We need the left track cover of a tracked post driver, 120 a year. It keeps mud off the machine and carries a control cabinet of about 80 kg.

Measure outward from the machine's centreline, up from the ground and along from mid-length.

- Deck: edge 680 out, plate from 200 to 212 high, 2,320 long. The cover joins it along this edge.
- Track: 700 to 1,000 out, top at 430.
- Two cross beams pass through at ±290 along, each 150 wide, top at 312.
- A travel motor passes through at +932, centred 215 high. Its bolts, on a 200 circle, are fitted from inside.
- Cabinet: four M10 bolts at 850 and 975 out, -840 and -1,140 along; its feet stand at 466 high.
- Two support brackets: M10 bolts at 990 out, ±650 along.

Expect stones, mud and rain.

The cover has to be wall, shelf and splash edge at once, so I fold it from one sheet of 6 mm S235, laser cut and painted. The wall stands against the deck's edge and leaves 14 mm to the track. The shelf's top is at 466, which leaves 30 mm above the track.

Past the track the sheet turns down at 45° and drops 32 mm. That lip throws mud down and stiffens the free edge between the brackets. Both bends have a 10 mm inside radius.

The wall is notched from below, so it can be lowered over the beams. Those notches are 151 mm wide, 0.5 mm clear on each side. The motor's notch is 250 mm wide and reaches 340 high, which leaves room for the bolts around the motor. Six 11 mm holes in the shelf take the cabinet's and the brackets' bolts.

The model, in build123d:

```python
"""Left fender."""

from build123d import *

PLATE = 12
CLEAR = {4: 4.5, 6: 6.6, 8: 9, 10: 11, 12: 13.5, 16: 17.5, 20: 22}
WHEEL_Y = 932
DECK_X, DECK_Y, DECK_TOP = 680, 1160, 212
BEAM_Y = 290
BEAM_W = 150
BEAM_H = 100
BEAM_TOP = DECK_TOP + BEAM_H
FENDER_T, FENDER_TOP, FENDER_X, FENDER_LIP = 6, 466, 1030, 32
STAY_Y = 650
STAY_BOLT_X = 990
CABINET_X = -815
CABINET_L = 360
SKID_YS = (-160, 140)
SKID_XS = (-160, -35)
CABINET_Y = -DECK_Y + CABINET_L / 2
SIDES = (-1, 1)
DOWN = (Align.CENTER, Align.CENTER, Align.MAX)


def bore(d, depth, *places):
    """Holes that start at each place and run down its z."""
    with Locations(*places):
        Cylinder(d / 2, depth, align=DOWN, mode=Mode.SUBTRACT)


def folded(points, thickness, radius):
    """The section of a folded sheet, through points on its middle line."""
    with BuildSketch() as section:
        with BuildLine():
            FilletPolyline(*points, radius=radius + thickness / 2)
        trace(line_width=thickness)
    return section.sketch


SKID_BOLTS = [(CABINET_X + x, CABINET_Y + y) for y in SKID_YS for x in SKID_XS]
s = -1
mounts = [(x, y, 10) for x, y in SKID_BOLTS]

low, top, wall = DECK_TOP - PLATE, FENDER_TOP - FENDER_T / 2, DECK_X + FENDER_T / 2
section = folded([(s * wall, low), (s * wall, top), (s * FENDER_X, top), (s * (FENDER_X + FENDER_LIP), top - FENDER_LIP)], FENDER_T, 10)
with BuildPart() as sheet:
    with BuildSketch(Plane.XZ):
        add(section)
    extrude(amount=DECK_Y, both=True)
    with BuildSketch(Plane.YZ.offset(s * wall)):  # notches for beams and motor
        with Locations((-BEAM_Y, low), (BEAM_Y, low)):
            Rectangle(BEAM_W + 1, 2 * (BEAM_TOP - low) + 1)
        with Locations((WHEEL_Y, low)):
            RectangleRounded(250, 280, 60)
    extrude(amount=FENDER_T, both=True, mode=Mode.SUBTRACT)
    for x, y, size in [*mounts, *[(s * STAY_BOLT_X, k * STAY_Y, 10) for k in SIDES]]:
        bore(CLEAR[size], FENDER_T, (x, y, FENDER_TOP))

result = sheet.part
```
